In a small camera drone, a battery lies above a video board that gets hot. Two of these pieces hold it there.

- Battery: soft pouch with a flat underside, 20 by 20 mm before its rounded edges, 6.5 g.
- Board: flat and bare on this side, 20 mm wide, directly below.
- The two must stay joined when the drone falls, and go into the body as one stack.
- Air must be able to pass between them.
- No hard edge or point may press on the pouch.
- The gap may be 2 mm at most.
- 200,000 pieces a year, placed by hand.

Heat and hold pull in opposite directions: more glue means less air. Two narrow strips settle it. Each is 16 by 3 mm, so the pair covers 96 of the pouch's 400 mm² and leaves three quarters open, with a clear path between the strips.

I use foam tape with adhesive on both sides, which joins pouch and board in one step, needs no curing and stays soft against the foil. At 1.5 mm it keeps the battery off the board within the 2 mm allowed. The strips are die cut with 0.8 mm corner radii, so they have no sharp corners to peel from.

The part in build123d (millimetres):

```python
"""Cell pad. Foam tape, adhesive on both sides."""

from build123d import *

CELL_PAD_L = 16
CELL_PAD_W = 3
CELL_PAD_T = 1.5
PAD_R = 0.8
width = CELL_PAD_L
length = CELL_PAD_W
thickness = CELL_PAD_T

with BuildPart() as pad:
    with BuildSketch():
        RectangleRounded(width, length, PAD_R)
    extrude(amount=thickness)

result = pad.part
```
